- Side closure of a drone's tilting camera ball. It also carries the camera and one axle. 100 a year.
- Datum: ball centre; x ahead, y up, depth measured outwards along the tilt axis.
- Drum: round opening 83.6 mm, outer face at 33. It has no ledge: the lid rests at depth 29 on three pads 7 mm wide, one at each screw. Three 2.2 mm tapping screws on a 37 mm radius at 50°, 130° and 270° from x towards y.
- The two axles run in separate bearings, so the lid must settle to their line before it is fixed.
- Axle: 26 mm flange, inner face at depth 31, 8 mm bore for the camera's lead, three M2.5 screws on a 20 mm circle from inside.
- Camera: up to 0.3 kg, side face at depth 19, two M3 threads at x -22, y ±10.
- A fixed arm passes at depth 34.5. Below the axis, from 24 mm out, a boss of the arm's cap reaches in to depth 33.8.
- Load: 11 N from the camera at 3.8 g.

The lid joins three things at different depths, which a printed part does in one piece. PA12 is strong enough for 11 N.

It is a disc 83 mm across and 4 mm thick, flush with the drum. That leaves 0.3 mm all round in the opening, and the screw holes are 2.6 mm for 2.2 mm screws. The lid can therefore shift about 0.2 mm and settle on the bearings before the screws are tightened.

A recess 2 mm deep and 26.2 mm wide centres the axle's flange. A 10 mm hole behind it passes the camera's lead.

Two posts, 10 mm across and 10 mm long, reach in to the camera's face. M3 × 14 screws go through them and enter the camera by 4 mm. Every screw driven from outside has its head sunk below the surface, because the fixed arm passes only 1.5 mm away, and the boss of its cap 0.8 mm.

The model, in build123d:

```python
"""Ball lid."""

import math
from build123d import *

CLEAR = {2: 2.4, 2.2: 2.6, 2.5: 2.9, 2.9: 3.3, 3: 3.4, 4: 4.5, 5: 5.5, 6: 6.6}
DRUM = 33
DRUM_SIDE = 4
LID_D = 83
LID_SCREWS = [(37 * math.cos(a), 37 * math.sin(a)) for a in map(math.radians, (50, 130, 270))]  # clear of the fixed arm
CAMERA_SCREWS, CAMERA_W = ((-22, -10), (-22, 10)), 38
AXLE_PCD = 20
AXLE_FLANGE = 26
CHEEK_RING = 48
AXLE_OUT, AXLE_BORE = ((AXLE_FLANGE / 2, 31, 0.3), (AXLE_FLANGE / 2, 34), (7.25, 34), (7.25, 35.5), (5.99, 35.5), (5.99, CHEEK_RING, 0.5)), 8


def circle(pcd, count, start=0):
    """Places on a bolt circle."""
    turns = [math.radians(start + 360 * k / count) for k in range(count)]
    return [(pcd / 2 * math.cos(a), pcd / 2 * math.sin(a)) for a in turns]


AXLE_SCREWS = circle(AXLE_PCD, 3, 90)


def bosses(places, d, z0, z1, on=Plane.XY, mode=Mode.ADD):
    with BuildSketch(on.offset(z0)) as rounds:
        with Locations(*places):
            Circle(d / 2)
    extrude(rounds.sketch, z1 - z0, dir=on.z_dir, mode=mode)


def holes(places, d, z0, z1, on=Plane.XY):
    bosses(places, d, z0, z1, on, Mode.SUBTRACT)


def chamfered(outer, inner):
    """The outside and the inside of a turned piece, with their chamfers; inner may be a plain bore's diameter."""
    if not isinstance(inner, tuple):
        inner = ((inner / 2, outer[0][1]), (inner / 2, outer[-1][1]))
    ring, corners = [*outer, *inner[::-1]], []
    for k, (r, z, *size) in enumerate(ring):
        beside = [ring[k - 1][:2], ring[(k + 1) % len(ring)][:2]] if size else []
        share = [size[0] / math.dist((r, z), p) for p in beside]
        corners.append([(r + (p[0] - r) * f, z + (p[1] - z) * f) for p, f in zip(beside, share)] or [(r, z)])
    return sum(corners[: len(outer)], []), sum(corners[len(outer) :], [])[::-1]


def lathe_section(outer, inner=0):
    out, bore = chamfered(outer, inner)
    with BuildSketch(Plane.XZ) as half:
        Polygon(*out, *bore[::-1], align=None)
    return half.sketch


CENTRE = [(0, 0)]


def axle_seat():
    holes(CENTRE, AXLE_FLANGE + 0.2, AXLE_OUT[0][1], DRUM)
    holes(CENTRE, AXLE_BORE + 2, DRUM - DRUM_SIDE, DRUM)
    holes(AXLE_SCREWS, CLEAR[2.5], DRUM - DRUM_SIDE, DRUM)


inside = DRUM - DRUM_SIDE
with BuildPart() as lid:
    revolve(lathe_section(((LID_D / 2, inside, 0.5), (LID_D / 2, DRUM))), Axis.Z)
    bosses(CAMERA_SCREWS, 10, CAMERA_W / 2, inside)
    holes(CAMERA_SCREWS, CLEAR[3], 0, DRUM)
    holes(CAMERA_SCREWS, 6.2, inside, DRUM)
    holes(LID_SCREWS, CLEAR[2.2], 0, DRUM)
    holes(LID_SCREWS, 4.8, inside + 1.8, DRUM)
    axle_seat()

result = lid.part
```
